- One of two parallel bars that form the stick of a hand-worked hydraulic toy digger, between boom and bucket.
- Positions along the bar from the boom pivot, in mm:
  - −32: M3 screw through both bars, on which the syringe's rod end turns. It has no nut and must stay fixed in the bars.
  - 0: M3 boom screw, fixed in the boom; the bar turns on it.
  - 95: M3 bucket screw, fixed in the bucket's brackets; the bar turns on it.
  - −16 and 78: ties between the bars, with tabs 5.5 mm along the bar and 2.5 mm thick.
- Load: the rod pushes with up to 15 N, square to the bar at worst, shared by the pair.
- Indoors, with some water; no glue.
- 10,000 bars a year.

The worst bending is at the boom pivot: 7.5 N × 32 mm = 240 N mm for one bar. In 2.5 mm plywood, 12 mm deep, the section beside a 3.25 mm hole has a modulus of 59 mm³, so the stress is 4 MPa. That is comfortable, and a straight bar will do. With round ends it is 139 mm long, cut by laser.

The holes follow what turns. At 0 and 95 the bar runs on screws held elsewhere, so the holes are 3.25 mm. At the tail the screw must hold in the bar, so it gets a 2.3 mm pilot in which the M3 forms its own thread. The tie slots are 5.4 × 2.4 mm, a press fit, and lie on the centre line where bending is least. The bar has no spare holes. One of 3.25 mm at 15 mm would be as wide as the pivot hole beside it, so the boom screw could go through the wrong one; the stick would then reach 80 mm instead of 95 mm.

The model, in OpenSCAD:

```openscad
// Stick bar.

$fn = 96;

T = 2.5;  // basswood plywood for model kits; each batch is measured, and the slots follow it
GRIP = 0.1;  // a slot is so much smaller than the tab that is pressed into it; the kerf is set on a trial joint
RUN_D = 3.25;
PILOT_D = 2.3;
BAR_W = 12;
STICK_L = 95;
STICK_TAIL = 32;
SPACER_X = [-16, 78];
SPACER_TAB = 5.5;

// The slot that grips a tab of that size.
module slot(length, width = T) {
    square([length - GRIP, width - GRIP], center = true);
}

module bar() {
    linear_extrude(height = T, center = true)
        difference() {
            hull()
                for (x = [-STICK_TAIL, STICK_L])
                    translate([x, 0]) circle(d = BAR_W);

            translate([-STICK_TAIL, 0]) circle(d = PILOT_D);
            for (x = [0, STICK_L])
                translate([x, 0]) circle(d = RUN_D);
            for (x = SPACER_X)
                translate([x, 0]) slot(SPACER_TAB);
        }
}

bar();
```
